Design the output shaft of a model servo with its gear wheel. It gives 0.9 N m at stall and swings at most 92° each way.

Heights are from a plane 0.2 mm below the lower bearing. The two bearings have 6 mm bores, at 0.2 to 2.7 and 14.2 to 17.2 mm; a shim of up to 0.4 mm goes under the upper one, and a ring seal runs on 6 mm above it. The driving pinion has 11 teeth, module 0.5, 20°, shift +0.4, at 0 to 3.5 mm above height 8.3, with its axis 11 mm off. A wheel on that axis, 14.5 mm across, starts at 11.8 mm; another, 15.1 mm across, turns at 3.3 to 5.3 mm.

Horns with the 25-tooth, 6 mm spline sit from 19.3 to 23.2 mm, held by an M2.5 screw. A link pulls with 122 N at 24.7 mm. From below comes a 4.4 x 3.6 mm sensor coupler with corners of 1.3 mm radius, 4.9 mm long. A 2 mm stop pin stands 6 mm from the axis, opposite the pinion. We have no spline hob. Yearly: 30,000.

Shaft and wheel are one piece of quenched and tempered 42CrMo4, turned from bar, so no joint has to carry 0.9 N m. The wheel has 33 teeth and is 3 mm wide. Only the teeth that mesh are induction hardened; those by the stop pin never meet the pinion and stay soft round its hole.

Both journals are 5.995 mm and slide into their bearings. Between them the shaft is 6.5 mm, which forms the shoulders and passes the upper neighbouring wheel by 0.5 mm and the lower one by 0.2 mm.

The spline is 25 vees of 90°, 5.9 over 5.23 mm, which can be milled on an indexing fixture. A 5.2 mm neck gives the cutter its run-out. It is the weakest section under the link: 122 N x 6.2 mm on 13 mm³ is 58 MPa in bending, which is low for this steel.

The coupler's pocket is 5 mm deep, and a 3 mm hole carries on to 12 mm to lighten the shaft.

The part in build123d (millimetres):

```python
"""Output gear."""

import functools
import math
from build123d import *

LEAD_IN = 0.2
SEAT_LEAD_IN = 0.3
MESH_1, MESH_2, MESH_3, MESH_4 = (0.3, 11, 49), (0.3, 12, 48), (0.4, 10, 35), (0.5, 11, 33)
SHIFT, TOPPING = 0.4, 0.15  # in modules: profile shift, plus on the pinions and minus on the wheels; the pinions' tips are cut back to a broad land
PRESSURE_ANGLE = 20
ROOT_FILLET = 0.35  # in modules; it clears the corners of the mating tips
THINNING = {MESH_1: 0.03, MESH_2: 0.03, MESH_3: 0.022, MESH_4: 0.023}  # off each tooth; the last two meshes set the output's backlash, and have no more than runs free on moulded centres
SMALL_CHAMFER = 0.1
LOWER_BEARING, UPPER_BEARING = (6, 10, 2.5), (6, 12, 3)  # MR106 and MR126
LOWER_BEARING_Z, UPPER_BEARING_Z = 16.9, 30.9
SHAFT_END_Z, OUTPUT_Z, OUTPUT_T, SHOULDER_D, SHOULDER_R = 16.7, 25.1, 3, 6.5, 0.5
SHIM_T = 0.2
SHIM_PLAY = 0.05
LOWER_SHOULDER_Z, UPPER_SHOULDER_Z = LOWER_BEARING_Z + LOWER_BEARING[2], UPPER_BEARING_Z - SHIM_PLAY - SHIM_T
JOURNAL_D = UPPER_BEARING[0] - 0.005  # both journals slide into their inner rings
POCKET_L, POCKET_W, POCKET_R, POCKET_DEPTH = 4.4, 3.6, 1.3, 5  # in the shaft's lower end, for the coupler
HOLLOW_D, HOLLOW_L = 3, 12  # lightens the shaft
STOP_PIN_D = 2
STOP_PIN_R = 6
SPLINE_TEETH, SPLINE_D, SPLINE_ROOT_D, SPLINE_Z, SHAFT_TOP_Z = 25, 5.9, 5.23, 36, 39.9  # Futaba 25-tooth spline, 6 mm nominal: 90 degree vees, tips 0.1 wide
NECK_D, NECK_L = 5.2, 0.8  # run-out under the spline
HORN_THREAD_D = 2.5
HORN_THREAD_L = 6.2
HORN_TAP_D = 2.05
HORN_TAP_L = 7.6
ON_BASE = (Align.CENTER, Align.CENTER, Align.MIN)


def level(z):
    return Plane.XY.offset(z)


def tip_d(module, teeth, shift, thin):
    return module * (teeth + 2 + 2 * shift - 2 * TOPPING * (shift > 0))


def wheel_of(mesh):
    return mesh[0], mesh[2], -SHIFT, THINNING[mesh]


def toothed(module, teeth, shift, thin):
    """Involute outline, with a tooth on +x."""
    alpha, pitch_r = math.radians(PRESSURE_ANGLE), module * teeth / 2
    base_r, root_r = pitch_r * math.cos(alpha), pitch_r - module * (1.25 - shift)
    tip_r, corner = tip_d(module, teeth, shift, thin) / 2, ROOT_FILLET * module
    round_r = root_r + corner
    foot_r = max(base_r, round_r)
    thick = module * (math.pi / 2 + 2 * shift * math.tan(alpha)) - thin

    def half(r):
        a = math.acos(min(base_r / r, 1))
        return thick / (2 * pitch_r) + math.tan(alpha) - alpha - math.tan(a) + a

    def at(r, angle):
        return Vector(r * math.cos(angle), r * math.sin(angle))

    edges, step, flank = [], 2 * math.pi / teeth, (foot_r, (foot_r + tip_r) / 2, tip_r)
    root = [(round_r - corner * math.sin(t), half(foot_r) + corner * (1 - math.cos(t)) / round_r) for t in (0, math.pi / 4, math.pi / 2)]
    floor = root[-1][1]
    for k in range(teeth):
        a = k * step
        for side in (-1, 1):
            edges.append(Edge.make_three_point_arc(*(at(r, a + side * half(r)) for r in flank)))
            edges.append(Edge.make_three_point_arc(*(at(r, a + side * angle) for r, angle in root)))
            if foot_r > round_r:
                edges.append(Edge.make_line(at(round_r, a + side * half(foot_r)), at(foot_r, a + side * half(foot_r))))
        edges.append(Edge.make_three_point_arc(*(at(tip_r, a + side * half(tip_r)) for side in (-1, 0, 1))))
        edges.append(Edge.make_three_point_arc(*(at(root_r, a + angle) for angle in (floor, step / 2, step - floor))))
    return Face(Wire(edges))


def spline_outline(z, outside_d, grip=0):
    """Square vees round a circle, with a tooth on +x; grip moves every flank inward."""
    side = 2 * (SPLINE_D - SPLINE_ROOT_D)
    with BuildSketch(level(z)) as spline:
        Circle(outside_d / 2)
        with PolarLocations(SPLINE_ROOT_D / 2 + (side / 2 - grip) * math.sqrt(2), SPLINE_TEETH, start_angle=180 / SPLINE_TEETH):
            Rectangle(side, side, rotation=45, mode=Mode.SUBTRACT)
    return spline.sketch


def turned(points, x=0):
    """Half section (radius, height) for a revolve about the upright axis at x."""
    return Face(Wire.make_polygon([(x + r, 0, z) for r, z in points]))


@functools.cache
def make_output_gear():
    """The shaft's lower end lies on z = 0, the brief's datum; the heights among the constants count from 16.7 mm below it."""
    lower, wheel, upper, spline, top = (z - SHAFT_END_Z for z in (LOWER_SHOULDER_Z, OUTPUT_Z, UPPER_SHOULDER_Z, SPLINE_Z, SHAFT_TOP_Z))
    journal_r, neck = JOURNAL_D / 2, spline - NECK_L
    with BuildPart() as gear:
        extrude(spline_outline(spline, SPLINE_D), amount=top - spline, dir=(0, 0, 1))
        revolve(turned([(SPLINE_D / 2 - 2 * LEAD_IN, top), (SPLINE_D / 2 + LEAD_IN, top), (SPLINE_D / 2 + LEAD_IN, top - 3 * LEAD_IN)]), Axis.Z, mode=Mode.SUBTRACT)
        revolve(turned([(0, 0), (journal_r - SEAT_LEAD_IN, 0), (journal_r, SEAT_LEAD_IN), (journal_r, lower), (SHOULDER_D / 2, lower), (SHOULDER_D / 2, upper), (journal_r, upper),
                        (journal_r, neck - LEAD_IN), (journal_r - SMALL_CHAMFER, neck), (NECK_D / 2, neck), (NECK_D / 2, spline), (0, spline)]), Axis.Z)
        extrude(level(wheel) * toothed(*wheel_of(MESH_4)), amount=OUTPUT_T, dir=(0, 0, 1))
        fillet(gear.edges().filter_by(GeomType.CIRCLE).filter_by(lambda e: abs(e.radius - SHOULDER_D / 2) < 0.01).sort_by(Axis.Z)[1:3], SHOULDER_R)
        # Pocket for the potentiometer's coupler
        with BuildSketch():
            RectangleRounded(POCKET_L, POCKET_W, POCKET_R)
        extrude(amount=POCKET_DEPTH, mode=Mode.SUBTRACT)
        Cylinder(HOLLOW_D / 2, HOLLOW_L, align=ON_BASE, mode=Mode.SUBTRACT)
        with Locations((-STOP_PIN_R, 0, wheel + OUTPUT_T)):
            Hole(STOP_PIN_D / 2, OUTPUT_T)
        with Locations((0, 0, top)):
            Hole(HORN_THREAD_D / 2, HORN_THREAD_L)
            Hole(HORN_TAP_D / 2, HORN_TAP_L)
    return gear.part


result = make_output_gear()
```
